A wheeled clinic frame has two parallel base rails that are open at the rear. This part joins them at the front and carries both front wheels. 300 are needed a year.

Datum: the rails' front ends, at mid-height.
- The rails are 50 wide and 25 high, with centres 730 mm apart.
- Each rail ends in a channel 50.8 mm wide inside, which reaches 52 mm forward. Two horizontal M8 bolts cross it, 13 and 39 mm ahead of the datum.
- The wheel axles lie 133 mm ahead and 90 mm below, in line with the rails. Their fork plates lie against both sides of this part, between 83 and 132 mm ahead.
- One wheel may carry 1,250 N on an uneven floor.
- Floor space ends 260 mm ahead of the datum.
- Indoor use, wiped with disinfectant.

The part has to enter two channels, so it keeps the rails' section: 50 × 25 mm tube with a 2 mm wall, in S235. One length bent to a U needs no corner welds.

The tube bends on edge, and 75 mm is the tightest centre-line radius it takes that way. With the cross run 205 mm ahead, the legs stay straight for 130 mm, so the fork plates land on flat walls, but for their last 2 mm, where the bend has moved the wall by less than 0.05 mm. The front face is then at 230 mm, inside the limit.

One wheel's load bends the leg at the outer bolt: 1,250 N × 94 mm / 2,250 mm³ = 52 MPa, which mild steel carries easily.

An M8 bolt would crush a 2 mm wall. Each bolt hole is therefore 12.2 mm, for a welded sleeve, with a 1.2 mm chamfer on both faces so that the weld can be dressed flush and still enter the channel. The holes are drilled in a jig after bending, which keeps both pairs true to each other.

The model, in CadQuery:

```python
"""Bow."""

import cadquery as cq

SIDES = (-1, 1)  # left and right, as seen from the front
SLEEVE_HOLE = {8: 12.2, 10: 16.2}
WELD_CHAMFER = 1.2
TUBE_W, TUBE_D, WALL = 50, 25, 2
FRAME_X = 365
BOW_REACH = 205
BOW_R = 75  # the tightest that this tube takes on edge
SPLICE_BOLTS = (13, 39)  # ahead of the rails' front ends


def bent_bar(path, width, depth, corner):
    section = cq.Sketch().rect(width, depth).vertices().fillet(corner)
    return cq.Workplane("XZ", origin=(-FRAME_X, 0, 0)).placeSketch(section).sweep(path)


def sleeve_seat(size, depth):
    """Through a tube, with a weld chamfer on both faces; the welds are dressed flush."""
    r = SLEEVE_HOLE[size] / 2
    mouth = r + WELD_CHAMFER
    end = depth / 2
    return (
        cq.Workplane("XY")
        .polyline([
            (-end, 0),
            (-end, mouth),
            (-end + WELD_CHAMFER, r),
            (end - WELD_CHAMFER, r),
            (end, mouth),
            (end, 0),
        ])
        .close()
        .revolve(360, (0, 0), (1, 0))
    )


bow_path = (
    cq.Workplane("XY")
    .moveTo(-FRAME_X, 0)
    .lineTo(-FRAME_X, -BOW_REACH + BOW_R)
    .tangentArcPoint((-FRAME_X + BOW_R, -BOW_REACH), relative=False)
    .lineTo(FRAME_X - BOW_R, -BOW_REACH)
    .tangentArcPoint((FRAME_X, -BOW_REACH + BOW_R), relative=False)
    .lineTo(FRAME_X, 0)
    .wire()
)

bow = bent_bar(bow_path, TUBE_W, TUBE_D, 2 * WALL).cut(
    bent_bar(bow_path, TUBE_W - 2 * WALL, TUBE_D - 2 * WALL, WALL)
)

seat = sleeve_seat(8, TUBE_W)
for s in SIDES:
    for y in SPLICE_BOLTS:
        bow = bow.cut(seat.translate((s * FRAME_X, -y, 0)))

result = bow
```
